- Two of these share 100 A between a fixed hinge and a fuse holder that turns in it.
- Datum: the holder's pivot axis, with the holder closed.
- Fixed side: an upright face 27 mm from the axis, with two 3 mm rivets 27.5 and 37 mm below it.
- Moving side: a silvered cam, 12 mm wide, with a radius of 5.5 mm. Its lowest line is 13.5 mm below the axis and 5.5 mm from it toward the upright face. The cam presses down with about 40 N and leaves as the holder opens.
- A steel spring leaf, riveted on with this part, backs it from below. Its bend has an outside radius of 7.3 mm.
- Outdoor air, warm from the current; 60,000 a year.

Each piece must conduct 50 A and also act as a spring, so I stamp it from CuCr1Zr strip, which keeps good conductivity when aged hard, and silver it for the sliding contact. At 1.5 × 11 mm it carries 3 A/mm².

It is an L: the foot lies on the upright face, and the top leg reaches 4.5 mm past the cam's line. The cam acts 20.75 mm from the middle of the foot. Even if the copper took all 40 N without help from the steel leaf, the bending beside the upper rivet hole would be 830 N mm on 3 mm³, or 280 MPa. Aged strip stands about 400.

The model shows the leaf free, before the holder closes on it. Stamped with its top just on the cam's lowest line, it would touch the cam without pressing. At the cam the copper has a stiffness of about 56 N/mm and the steel leaf about 15, so 40 N takes 40 / 71 = 0.56 mm. The free leg therefore stands 0.56 mm above that line at the cam, with the bend about 1.5° more open than square. I ask the steel leaf's designer for the same rise and angle: without them the copper would press alone, with 56 × 0.56 = 31 N.

The inside bend radius of 7.3 mm lets the backing leaf nest without a gap, and is gentle for a spring temper. The ends are rounded to 5 mm, so no sharp corner meets the cam.

The model, in build123d:

```python
"""Lower contact, drawn free, before the closed holder's cam presses it down.

The pivot axis runs along y through x = PIVOT_X, z = PIVOT_Z. The upright face is the front of the hinge's shelf.
"""

from build123d import *

PIVOT_X = -183
PIVOT_Z = 113
CAM_X = 5.5
CAM_Z = -8
CAM_R = 5.5
HINGE_X = -152
SHELF_T = 4
LEAF_T = 1.5
LEAF_W = 11
BACKUP_T = 0.8
BACKUP_R = 6.5
LEAF_FOOT, LEAF_END, LEAF_TOP, LEAF_END_R = 70, PIVOT_X + 1, PIVOT_Z + CAM_Z - CAM_R, 5
FREE_RISE = 0.56  # above the cam's lowest line, for 40 N with the steel leaf's help
RIVET_HOLE = 3.1
RIVET_Z = (76, 85.5)


def strip(path, thickness, radius, width, plane=Plane.XZ):
    """Flat stock bent along its middle line, with that inside radius."""
    with BuildPart() as bar:
        with BuildLine(plane) as line:
            FilletPolyline(path, radius=radius + thickness / 2)
        start, then = (plane.from_local_coords(p) for p in path[:2])
        with BuildSketch(Plane(start, x_dir=plane.z_dir, z_dir=then - start)):
            Rectangle(width, thickness)
        sweep(path=line.wire())
    return bar.part


def leaf_path(depth):
    """The middle line of a lower leaf, so deep under the shelf and the cam, with its leg raised by the free rise at the cam."""
    x, z = HINGE_X - SHELF_T - depth, LEAF_TOP - depth
    return [(x, LEAF_FOOT), (x, z), (LEAF_END, z + FREE_RISE * (x - LEAF_END) / (x - PIVOT_X - CAM_X))]


LEAF_PATH = leaf_path(LEAF_T / 2)
LEAF_R = BACKUP_R + BACKUP_T
path = LEAF_PATH
thickness = LEAF_T
radius = LEAF_R

with BuildPart() as spring:
    add(strip(path, thickness, radius, LEAF_W))
    fillet(spring.faces().sort_by(Axis.X)[0].edges().sort_by(SortBy.LENGTH)[:2] + spring.edges().filter_by(Axis.X).group_by(Axis.Z)[0], LEAF_END_R)
    with Locations([Plane.YZ.offset(path[0][0]) * Pos(0, z) for z in RIVET_Z]):
        Hole(RIVET_HOLE / 2)

result = spring.part
```
